Two extinguishing canisters stand side by side in an open cage under a drone. We need the piece that ties the cage's uprights together at the top, 100 a year.

Datum: midway between the bays, whose axes are at X ±128 mm.
- Twelve rods, 13 mm in diameter, stand 120 mm from the bay axes, at 30, 90, 150, 210, 270 and 330 degrees. They are held by M5 screws or 5 mm pegs.
- Two posts at X ±248, Y 0 take M5 screws and carry the cage.
- Canisters are 204 mm across; keep at least 8 mm free all round.
- Two 4 mm leads come down at X ±12, Y 92.
- The cage slides out along Y between sloping legs, whose tubes come within 265 mm of the datum on either side.

In a 30 degree bank a full bay leans on its rods with 123 N. The piece works in rain and smoke.

The uprights must be kept apart and in line, and the side load is small, so one flat plate does it: 3 mm 6061, laser cut and anodised.

The outline is a round-ended slot, 516 by 260 mm, which leaves 7 mm to the legs on each side as the cage slides out. Two 224 mm bores give the canisters 10 mm all round. What remains is an 18 mm band round each bay and a 32 mm web between them. The rod holes sit in the band with 5.2 mm of metal inside and 7.2 mm outside.

All fourteen holes are 5.5 mm, so screws and pegs share one size.

Between the bays the plate would be wider than it needs to be. Two triangular windows with 6 mm corners take out that metal, and the pair of leads drops through one of them. A 12 mm strip closes each window on the outside.

CAD program (FreeCAD, mm):

```python
"""Cage frame."""

import math

import FreeCAD as App
import Part
from FreeCAD import Vector

BOTH = (1, -1)
CLEAR = {3: 3.4, 4: 4.5, 5: 5.5, 6: 6.6}
BAY_X = 128
CAGE_R = 133
FRAME_T = 3
FRAME_BORE = 224
ROD_R = 120
ROD_ANGLES = range(30, 360, 60)
POST_X = BAY_X + ROD_R


def polar(r, angle):
    return r * math.cos(math.radians(angle)), r * math.sin(math.radians(angle))


RODS = {(s, a): (s * BAY_X + polar(ROD_R, a)[0], polar(ROD_R, a)[1]) for s in BOTH for a in ROD_ANGLES}


def circles(spots, d):
    return [Part.makeCylinder(d / 2, FRAME_T, Vector(x, y, 0)) for x, y in spots]


def rounded(corners, radius):
    """A polygon with round corners."""
    points = [Vector(x, y, 0) for x, y in corners]
    prism = Part.Face(Part.makePolygon(points + points[:1])).extrude(Vector(0, 0, FRAME_T))
    upright = [e for e in prism.Edges if e.BoundBox.ZLength > FRAME_T / 2]
    return prism.makeFillet(radius, upright)


def slot(length, width):
    x, r = length / 2, width / 2
    return Part.Wire([
        Part.LineSegment(Vector(-x, -r, 0), Vector(x, -r, 0)).toShape(),
        Part.Arc(Vector(x, -r, 0), Vector(x + r, 0, 0), Vector(x, r, 0)).toShape(),
        Part.LineSegment(Vector(x, r, 0), Vector(-x, r, 0)).toShape(),
        Part.Arc(Vector(-x, r, 0), Vector(-x - r, 0, 0), Vector(-x, -r, 0)).toShape(),
    ])


plate = Part.Face(slot(2 * BAY_X, 2 * (CAGE_R - 3))).extrude(Vector(0, 0, FRAME_T))
cuts = circles([(s * BAY_X, 0) for s in BOTH], FRAME_BORE)
cuts += circles([*RODS.values(), *((s * POST_X, 0) for s in BOTH)], CLEAR[5])
for s in BOTH:
    cuts.append(rounded([(0, s * 62), (s * 62, s * 118), (-s * 62, s * 118)], 6))

result = plate.cut(cuts)
Part.show(result)
```
